The body of a child's cord-driven hand. Datum: centre of the wrist face; x to the fingers, y to the little finger, z to the back. Angles turn about z, y, x in that order.

- Middle knuckle at (52, 4.9, 13.4), turned −6.5, 10, −6; ring and little 14.7 and 28.4 further along its pin.
- Index at (47.6, −15.1, 12.4), turned −13, 9.5, 25. Thumb at (43, −29, −32), turned 4, 32, 150.
- Digits 10.8 to 12.7 wide on 3.5 mm pins; fingers swing 81 degrees, the thumb 63. A torsion spring round each pin opens the digit; its fixed leg, 8.5 long, bears in the palm.
- Wrist: a 19 mm pilot, 2 long; three M2.5 screws at radius 12.7, at 75, 195 and 315 degrees from y toward z.
- A 16 mm shuttle runs along x, pulling a bar 10 thick with arms of 5 and 18, pivoted at x = 20. Five strands of 1 mm tendon leave it. All this must be reachable.
- Loads: 250 N on the shuttle, 25 N backward on a fingertip 62 from its knuckle, 50 N on the palm.
- Light; 300 a year, made to measure.

Five knuckles at odd angles and curved tendon ways inside a made-to-measure hand suit nylon powder printing, which needs no draw direction. Only the pin seats are reamed, to 3.45 mm for a press fit. Middle, ring and little finger share one line, so one pass and one 45 mm axle serve all three.

Each knuckle has a ledge that stops the digit open. The 25 N push puts 25 × 62/5 = 310 N there, about 26 MPa on the nylon.

The bar works in a bay 10.6 mm high, open toward the palm side for a separate cover on three M2 inserts. A 16.6 mm track guides the shuttle. Tendon channels are 2.6 mm wide, bend gently behind each lip and flare into the bay, where powder is cleared from them.

The thumb stands on a post that flows into the palm with a 9 mm fillet. To save mass, the back is hollow over the bay, with an outer wall of 2.5 mm.

CAD program (CadQuery, mm):

```python
"""Palm."""

import math
import cadquery as cq

X, Y, Z = (1, 0, 0), (0, 1, 0), (0, 0, 1)
FAR = 120  # reach of a trimming cut
KNUCKLE_HUB = 2.3
REST = 23  # bend of every joint on its opening stop
CHEEK_R = 3.7
ROUND_PLAY, SIDE_PLAY = 0.4, 0.3
TENDON_D = 1
NOTCH_W = 2.2
NOTCH_H = 1.7
LIP_ANGLE = 32  # a tendon crosses each joint from one round lip to the next; they lie this far below the x axis
FIXED_LEG = 8.5
LEG_FLOOR = 0.6
SPRING_WIRE, SPRING_COIL, SPRING_SLOT = 0.5, 5, 6.3
KNUCKLE_PIN_D, BARREL_R = 3.5, 5.6
LIP_R, LIP_OVER = 3, 6  # over: degrees that a lip runs on past its crest


def turn(axis, degrees):
    return cq.Location((0, 0, 0), axis, degrees)


def aimed(at, splay, droop, roll):
    return cq.Location(at) * turn(Z, splay) * turn(Y, droop) * turn(X, roll)


def point(frame, at):
    return cq.Vector(*(frame * cq.Location(at)).toTuple()[0])


class Digit:
    def __init__(self, name, width, flex, at, splay, droop, roll, lip):
        self.name, self.width, self.flex = name, width, flex
        self.at, self.splay, self.droop, self.roll = at, splay, droop, roll
        self.lip = lip


KNUCKLE_SPLAY, KNUCKLE_DROOP, KNUCKLE_ROLL = -6.5, 10, -6
MIDDLE_AT, RING_STEP, LITTLE_STEP = cq.Vector(52, 4.9, 13.4), 14.7, 28.4  # three knuckles share one axle
ON_AXLE = KNUCKLE_SPLAY, KNUCKLE_DROOP, KNUCKLE_ROLL
KNUCKLE_LINE = point(aimed((0, 0, 0), *ON_AXLE), (0, 1, 0))
INDEX_DIGIT = Digit("Index", 11.4, 81, cq.Vector(47.6, -15.1, 12.4), -13, 9.5, 25, 18)
MIDDLE_DIGIT = Digit("Middle", 11.4, 81, MIDDLE_AT, *ON_AXLE, 15)
RING_DIGIT = Digit("Ring", 11.4, 81, MIDDLE_AT + KNUCKLE_LINE * RING_STEP, *ON_AXLE, 11.5)
LITTLE_DIGIT = Digit("Little", 10.8, 81, MIDDLE_AT + KNUCKLE_LINE * LITTLE_STEP, *ON_AXLE, 11.5)
THUMB_DIGIT = Digit("Thumb", 12.7, 63, cq.Vector(43, -29, -32), 4, 32, 150, 15)
DIGITS = [INDEX_DIGIT, MIDDLE_DIGIT, RING_DIGIT, LITTLE_DIGIT, THUMB_DIGIT]
AXLE_LENGTH, AXLE_END = 45, 8.2  # its outer end, from the little finger's middle
KNUCKLE_PIN, INDEX_PIN_END, THUMB_PIN_END, PIN_ROOM = 18, 8.2, 9.6, 0.5
WRIST_R = 19.5
PALM_SKEW, PALM_TWIST = -0.19, -0.05  # the sections swing round to the knuckles, degrees a mm
PALM_ROWS = [
    (0, -WRIST_R, WRIST_R, -WRIST_R, WRIST_R, (2, 2), 0),
    (6, -21.5, 22, -19.5, 19.8, (2.05, 2.1), 0.5),
    (15, -24, 27, -17, 21, (2.2, 2.4), 2),
    (28, -25.5, 33, -11, 22, (2.6, 2.8), 5),
    (40, -25.3, 39, -5, 21.9, (2.9, 3.2), 7.5),
    (49, -25, 42.2, 1, 20.7, (3.5, 4), 9.5),
    (62, -24.8, 42.4, 3, 17.5, (3.8, 5), 9.5),
]
THENAR_AIM, THENAR_BLEND = (-26, 44, 109), 9  # the thumb post, from the thumb's knuckle: splay, droop and roll
THENAR_TWIST, THENAR_TURN, THENAR_NECK = 1.5, 18, -34  # degrees a mm; and how much more it turns from its neck on
THENAR_ROWS = [
    (-48, -9.5, 8, -10, 2.5, 2.2, -4),
    (-39, -14, 14, -8.5, 8.3, 2.2, -1),
    (-31, -15.3, 17, -8, 11.3, 2.2, 1.5),
    (-23, -14, 18, -9, 12.9, 2.2, 2),
    (-15, -11.8, 16.5, -11.3, 13, 2.3, 1.3),
    (-7, -10.5, 13, -11, 11, 2.5, 0.3),
    (0, -9.8, 10.5, -8.8, 8.4, 2.8, 0),
    (7, -9.6, 10.2, -8, 6.5, 3, -0.5),
]
BUMP_LONG, BUMP_R, BUMP_AT = 13, 6, (-3, 0, 2.3)  # the knuckle over each finger
HOOD_R, HOOD_EDGE, THUMB_HOOD_EDGE = 7.5, 2.6, 3.4  # its curved front edge
BAY_ROLL, BAY_HALF, BAY_FLOOR = 12, 5.3, 4.3  # half the clear height; where the cover parts
BAY_PLAN = [(7, -12), (7, 17), (12.5, 22.4), (33, 23), (33, 15), (28, 2), (27.7, -6.5), (25.5, -9), (22, -12)]
SWEEP_PLAN, SWEEP_SPAN = [(12, 21.5), (30, 21.5), (41, 33.5)], (-2, 1)  # the little finger's tendon swings through here as the pulley runs back
PALM_WALL, HOLLOW_SIDE = 2.5, [(0, 7), (30, 7), (42, 15), (42, 30), (0, 30)]  # x, z: the back of the hand is hollow over the bay's roof
HOLLOW_PLAN = [(9, -30), (36, -30), (36, -3), (39.5, 3), (39.5, 40), (9, 40)]  # clear of the wrist's inserts and of the knuckle springs
ROOF_WINDOW = [(9, -6.5), (24.5, -6.5), (24.5, 6.5), (9, 6.5)]  # over the shuttle: the powder comes out here
DOWEL_D = 3
COVER_PLAN, COVER_GAP = [(7, 45), (7, -20), (18, -20), (33, -5), (60, -5), (60, 45)], 0.25
COVER_SCREWS = [(10.5, -16.5), (34, 9), (39.5, 24.5)]
BAR_AT = 20
PINCH_ARM = 5
PINCH_AHEAD = 3.5
WRAP_ARM = 18
BAR_SLANT = 21
PINCH_LAYER = 1  # round the pinching pin, the fingers' tendon lies this far above the middle and the thumb's below
PULLEY_ROOT = 5
WAY_D, WAY_LEAD, WAY_BEND, WAY_FLARE = 2.6, 2.6, 4.3, 7  # a tendon's channel rounds off behind its lip, and widens to the bay
THUMB_BEND_AT, THUMB_BEND = (28.5, -9.5, -3), 8
SHUTTLE_D = 16
SHUTTLE_NOSE = 4
PILOT_D = 19
PILOT_IN = 2
WRIST_SCREW_R = 12.7
WRIST_SCREW_ANGLES = (105, 225, 345)
INSERT_D = {2: 3, 2.5: 3.5, 3: 4}
INSERT_HOLE = 6
PRESS = 0.05
DRILL_POINT = 140
WRIST_IN_HAND = cq.Location(cq.Plane((0, 0, 0), (0, -1, 0), (-1, 0, 0)))
BAY = turn(X, BAY_ROLL)
PIVOT_IN_HAND = BAY * cq.Location((BAR_AT, 0, 0))
BAR_IN_HAND = PIVOT_IN_HAND * turn(Z, -BAR_SLANT)
PINCH_AT, WRAP_AT = (PINCH_AHEAD, -PINCH_ARM, 0), (0, WRAP_ARM, 0)
BENT = turn(Y, REST)


def base_frame(digit):
    """The base piece of a digit, in the hand."""
    return aimed(digit.at, digit.splay, digit.droop, digit.roll)


def root_frame(digit):
    """The palm's half of its knuckle."""
    return base_frame(digit) * BENT.inverse


def polar(r, degrees):
    return r * math.cos(math.radians(degrees)), r * math.sin(math.radians(degrees))


def ease(x, start, end):
    """Rises smoothly from 0 at start to 1 at end."""
    return (1 - math.cos(math.pi * min(max((x - start) / (end - start), 0), 1))) / 2


def bevel(digit):
    """The palm side of each half of a knuckle is cut back so far that the two meet at full flex."""
    return (180 - REST - digit.flex) / 2


def crest(reach, side, d=TENDON_D):
    """The middle of a cord or channel of that size, where it lies on a lip. side: 1 in the moving half, -1 in the fixed one."""
    x, z = polar(reach, -LIP_ANGLE)
    return cq.Vector(side * x, 0, z + LIP_R + d / 2)


STRAND, LOOP = (PULLEY_ROOT + TENDON_D) / 2, (DOWEL_D + TENDON_D) / 2


def section(x, y0, y1, z0, z1, n, mid):
    """The outline across x. n: 2 an ellipse, 3 full, 6 nearly square; above and below the widest line."""
    y, half, edges = (y0 + y1) / 2, (y1 - y0) / 2, []
    for high, power in zip((z1 - mid, z0 - mid), n):
        turns = [k * math.pi / 400 for k in range(401)]
        rise = [abs(math.sin(t)) ** (2 / power) if 0 < k < 400 else 0 for k, t in enumerate(turns)]
        fine = [
            cq.Vector(x, y + half * math.copysign(abs(math.cos(t)) ** (2 / power), math.cos(t)), mid + high * r)
            for t, r in zip(turns, rise)
        ]
        run = [0]
        for a, b in zip(fine, fine[1:]):
            run.append(run[-1] + (b - a).Length)
        points = [fine[0]]
        for k in range(1, 12):
            s = run[-1] * k / 12
            i = max(j for j in range(400) if run[j] <= s)
            points.append(fine[i] + (fine[i + 1] - fine[i]) * ((s - run[i]) / (run[i + 1] - run[i])))
        points.append(fine[-1])
        ways = [cq.Vector(0, 0, sign * high).normalized() * (run[-1] / 12) for sign in (1, -1)]
        edges.append(cq.Edge.makeSpline(points, tangents=ways, parameters=list(range(13)), scale=False))
    return cq.Wire.assembleEdges(edges)


def even(rows, count=22):
    """Rows at even steps, on curves that pass through the given ones and never overshoot them."""
    flat = [(*r[:5], *(r[5] if isinstance(r[5], tuple) else (r[5], r[5])), r[6]) for r in rows]
    steps = [math.hypot(b[0] - a[0], max(abs(v - u) for u, v in zip(a[1:5], b[1:5]))) for a, b in zip(flat, flat[1:])]
    rates = [[(v - u) / h for u, v in zip(a, b)] for a, b, h in zip(flat, flat[1:], steps)]
    slopes = [rates[0], *([2 * p * q / (p + q) if p * q > 0 else 0 for p, q in zip(a, b)] for a, b in zip(rates, rates[1:])), rates[-1]]
    out = []
    for i in range(count):
        s, k = i * sum(steps) / (count - 1), 0
        while k < len(steps) - 1 and s > steps[k]:
            s, k = s - steps[k], k + 1
        t, h = s / steps[k], steps[k]
        r = [(1 + 2 * t) * (1 - t) ** 2 * a + t * (1 - t) ** 2 * h * p + t * t * (3 - 2 * t) * b + t * t * (t - 1) * h * q
             for a, b, p, q in zip(flat[k], flat[k + 1], slopes[k], slopes[k + 1])]
        out.append((*r[:5], (r[5], r[6]), r[7]))
    return out


def body(rows, wall=0.0, twist=lambda x: 0, skew=0.0):
    """A smooth solid along x through rows. With wall: the room inside, which runs past the open ends."""
    rows = [(r[0], r[1] + wall, r[2] - wall, r[3] + wall, r[4] - wall, *r[5:]) for r in rows]
    if wall:
        rows[0] = (rows[0][0] - 1, *rows[0][1:])
        rows[-1] = (rows[-1][0] + 1, *rows[-1][1:])
    return cq.Solid.makeLoft([
        section(0, *r[1:]).moved(cq.Location((r[0], 0, 0)) * turn(X, twist(r[0])) * turn(Z, skew * r[0]))
        for r in even(rows)
    ])


def outline(plane, origin, steps):
    """A closed wire through points; a pair of points is an arc through the first to the second."""
    sketch = cq.Workplane(plane, origin=origin).moveTo(*steps[0])
    for step in steps[1:]:
        if isinstance(step[0], tuple):
            sketch = sketch.threePointArc(*step)
        else:
            sketch = sketch.lineTo(*step)
    return sketch.close()


def arc(r, start, end):
    """Steps of an outline along a circle about the origin."""
    return polar(r, start), (polar(r, (start + end) / 2), polar(r, end))


def band(steps, y0, y1):
    """A side view (x, z), drawn out from y0 to y1."""
    return outline("XZ", (0, y0, 0), steps).extrude(y0 - y1).val()


def slab(steps, z0, z1):
    return outline("XY", (0, 0, z0), steps).extrude(z1 - z0).val()


def funnel(d, start, end, flare):
    """A channel that widens from d by the angle flare all round."""
    length = (end - start).Length
    return cq.Solid.makeCone(d / 2, d / 2 + length * math.tan(math.radians(flare)), length, start, end - start)


def bore(d, z0, z1, x=0.0, y=0.0):
    return cq.Workplane("XY", origin=(x, y, z0)).circle(d / 2).extrude(z1 - z0).val()


def pipe(d, edges):
    start = cq.Plane(edges[0].startPoint(), None, edges[0].tangentAt(0))
    return cq.Workplane(start).circle(d / 2).sweep(cq.Wire.assembleEdges(edges), transition="transformed").val()


def eased(points, radii):
    """The edges of a way through points, with its corners rounded."""
    edges, here = [], points[0]
    for before, corner, after, r in zip(points, points[1:], points[2:], radii):
        back, on = (before - corner).normalized(), (after - corner).normalized()
        reach = r / math.tan(back.getAngle(on) / 2)
        start, end = corner + back * reach, corner + on * reach
        edges += [cq.Edge.makeLine(here, start), cq.Edge.makeTangentArc(start, -back, end)]
        here = end
    return [*edges, cq.Edge.makeLine(here, points[-1])]


def drilled(d, z0, z1):
    """A blind hole that is full size from z0 to z1, and ends in the drill's point."""
    tip = z1 + math.copysign(d / 2 / math.tan(math.radians(DRILL_POINT / 2)), z1 - z0)
    half = outline("XZ", (0, 0, 0), [(0, z0), (d / 2, z0), (d / 2, z1), (0, tip)])
    return half.revolve(360, (0, 0, 0), (0, 1, 0)).val()


def lip_notch(reach, side):
    """The tendon's way out over its lip. side: 1 in the moving half, -1 in the fixed one."""
    x, z = polar(reach, -LIP_ANGLE)
    on_lip = lambda degrees: (side * (x + polar(LIP_R, degrees)[0]), z + polar(LIP_R, degrees)[1])
    behind, front, roof = on_lip(90 - LIP_OVER), on_lip(180), z + LIP_R + NOTCH_H
    notch = [(0, min(roof, -NOTCH_W)), (behind[0], roof), behind, (on_lip(135), front), (front[0], z - 5), (0, z - 5)]
    return band(notch, -NOTCH_W / 2, NOTCH_W / 2)


def seat_cuts(digit):
    """What shapes the fixed half: the room for the barrel, the ledge that stops it, the pocket for the spring's leg and the tendon's lip."""
    barrel, ledge = BARREL_R + ROUND_PLAY, 180 + bevel(digit)
    room = [*arc(barrel, 90, 180), *arc(KNUCKLE_PIN_D / 2 + KNUCKLE_HUB + ROUND_PLAY, 180, ledge), polar(16, ledge), (12, -16), (12, barrel)]
    top, end = (SPRING_COIL + SPRING_WIRE) / 2, -FIXED_LEG - 1
    pocket = [(0, LEG_FLOOR), (end, LEG_FLOOR), (end, top), (0, top)]
    half = digit.width / 2 + SIDE_PLAY
    return [band(room, -half, half), band(pocket, -SPRING_SLOT / 2, SPRING_SLOT / 2), lip_notch(digit.lip, -1)]


def tendon_end(digit):
    """Where a tendon meets the bar: on one side of the pinching pin or of the pulley; the thumb's is spliced round that pin."""
    at, side, z = {"Index": (PINCH_AT, -LOOP, PINCH_LAYER), "Middle": (PINCH_AT, LOOP, PINCH_LAYER), "Thumb": (PINCH_AT, 0, -PINCH_LAYER),
                   "Ring": (WRAP_AT, -STRAND, 0), "Little": (WRAP_AT, STRAND, 0)}[digit.name]
    return point(BAR_IN_HAND * cq.Location(at) * turn(Z, BAR_SLANT), (0, side, z))


def tendon_way(digit):
    """The edges of its channel in the palm, from its lip to the bar."""
    lip = crest(digit.lip, -1, WAY_D - 0.2)
    corners = [point(root_frame(digit), lip - cq.Vector(x, 0, 0)) for x in (0, WAY_LEAD)]
    if digit is THUMB_DIGIT:
        corners.append(cq.Vector(*THUMB_BEND_AT))
    return eased([*corners, tendon_end(digit)], (WAY_BEND, THUMB_BEND))


def knuckle_front(digit, y, depth):
    """What is cut away before a knuckle, at y along its pin: the back rounds down to the cheeks, and the palm side is bevelled to that depth."""
    slope = math.atan(math.tan(math.radians(bevel(digit) + REST)) / math.cos(math.radians(digit.roll)))
    face = math.degrees(slope) - 0.2 - REST - 180
    corner = polar(depth, face)
    waste = [(20, 18), (-12, 15), ((-1.5, 7.8), polar(CHEEK_R, 35)), arc(CHEEK_R, 35, face)[1], corner, (corner[0] + 6, corner[1] - 8), (20, corner[1] - 8)]
    frame = aimed(point(root_frame(digit), (0, y, 0)), KNUCKLE_SPLAY, digit.droop - REST, 0)
    return outline("XZ", (0, 0, 0), waste).val().moved(frame)


def hand_back(wall=0.0):
    return body(PALM_ROWS, wall, twist=lambda x: PALM_TWIST * x, skew=PALM_SKEW)


def group(shapes):
    return cq.Workplane("XY").newObject(shapes)


def hand_shell():
    """Palm and cover as one, with the knuckles cut and the bay hollowed."""
    back = hand_back()
    thenar = body(THENAR_ROWS, twist=lambda x: THENAR_TWIST * x + THENAR_TURN * ease(x, THENAR_NECK, 0))
    thenar = thenar.moved(aimed(THUMB_DIGIT.at, *THENAR_AIM))

    def at_seam(edge):
        """Whether an edge lies where the back and the thumb post meet."""
        middle = cq.Vertex.makeVertex(*edge.positionAt(0.5).toTuple())
        return all(middle.distance(solid) < 0.01 for solid in (back, thenar))

    stations = [(INDEX_DIGIT, -13, 9), (INDEX_DIGIT, 8, 34), (MIDDLE_DIGIT, -9, 34), (MIDDLE_DIGIT, 45, 34)]
    face = bevel(THUMB_DIGIT) - 180
    post_end = [(20, 20), (CHEEK_R + 1, 20), *arc(CHEEK_R, 0, face), polar(22, face), (20, -22)]
    bump = (
        cq.Workplane("XY")
        .ellipseArc(BUMP_LONG, BUMP_R, 0, 180, startAtCurrent=False)
        .close()
        .revolve(360, (0, 0, 0), (1, 0, 0))
        .val()
    )
    shell = (
        cq.Workplane(obj=back)
        .union(thenar)
        .edges()
        .filter(at_seam)
        .fillet(THENAR_BLEND)
        .cut(cq.Solid.makeLoft([knuckle_front(*station) for station in stations], True))
        .cut(group([band(post_end, -14, 14).moved(root_frame(THUMB_DIGIT))]))
        .union(group([bump.moved(root_frame(d) * cq.Location(BUMP_AT) * turn(X, -90)) for d in DIGITS[:4]]))
    )
    for digit in DIGITS:
        half = digit.width / 2 + SIDE_PLAY
        edge = THUMB_HOOD_EDGE if digit is THUMB_DIGIT else HOOD_EDGE
        corner = edge - HOOD_R + math.sqrt(HOOD_R**2 - half**2)
        hood = slab([(12, -half), (12, half), (corner, half), ((edge, 0), (corner, -half))], 2, 15)
        frame = root_frame(digit)
        shell = shell.cut(group([cut.moved(frame) for cut in seat_cuts(digit)])).cut(group([hood.moved(frame)]))
        *bends, last = tendon_way(digit)
        start = last.startPoint() - last.tangentAt(0) * 0.2
        shell = shell.cut(group([pipe(WAY_D, bends), funnel(WAY_D + 0.1, start, last.endPoint(), WAY_FLARE)]))
    track = bore(SHUTTLE_D + 2 * SIDE_PLAY, 1, -BAR_AT - SHUTTLE_NOSE - 0.5)  # the shuttle's track
    return (
        shell.cut(group([slab(BAY_PLAN, -BAY_HALF, BAY_HALF).moved(BAY)]))
        .cut(group([slab(SWEEP_PLAN, *SWEEP_SPAN).moved(BAY)]))
        .cut(group([track.moved(WRIST_IN_HAND)]))
    )


def cover_region(gap):
    region = outline("XY", (0, 0, -BAY_FLOOR), COVER_PLAN).offset2D(gap).extrude(BAY_FLOOR - FAR)
    return region.val().moved(BAY)


def knuckle_pins():
    """The axle, the index pin and the thumb pin, as frame and length: each frame stands at the outer end, with z inward."""
    return [
        (root_frame(LITTLE_DIGIT) * cq.Location((0, AXLE_END, 0)) * turn(X, 90), AXLE_LENGTH),
        (root_frame(INDEX_DIGIT) * cq.Location((0, -INDEX_PIN_END, 0)) * turn(X, -90), KNUCKLE_PIN),
        (root_frame(THUMB_DIGIT) * cq.Location((0, -THUMB_PIN_END, 0)) * turn(X, -90), KNUCKLE_PIN),
    ]


hollow = band(HOLLOW_SIDE, -FAR, FAR).intersect(slab(HOLLOW_PLAN, 0, FAR)).moved(BAY)
window = slab(ROOF_WINDOW, 0, SHUTTLE_D / 2).moved(BAY)
cover_inserts = [bore(INSERT_D[2], -BAY_FLOOR - 1, INSERT_HOLE - BAY_FLOOR, x, y).moved(BAY) for x, y in COVER_SCREWS]
pilot = bore(PILOT_D + 0.2, 1, -PILOT_IN - 0.1).moved(WRIST_IN_HAND)
wrist_inserts = [
    bore(INSERT_D[2.5], 1, -INSERT_HOLE, *polar(WRIST_SCREW_R, a)).moved(WRIST_IN_HAND) for a in WRIST_SCREW_ANGLES
]
pin_holes = [drilled(KNUCKLE_PIN_D - PRESS, -5, length + PIN_ROOM).moved(frame) for frame, length in knuckle_pins()]

result = (
    hand_shell()
    .cut(group([cover_region(COVER_GAP)]))
    .cut(group([hand_back(PALM_WALL).intersect(hollow), window]))
    .cut(group(cover_inserts))
    .cut(group([pilot]))
    .cut(group(wrist_inserts))
    .cut(group(pin_holes))
)
```
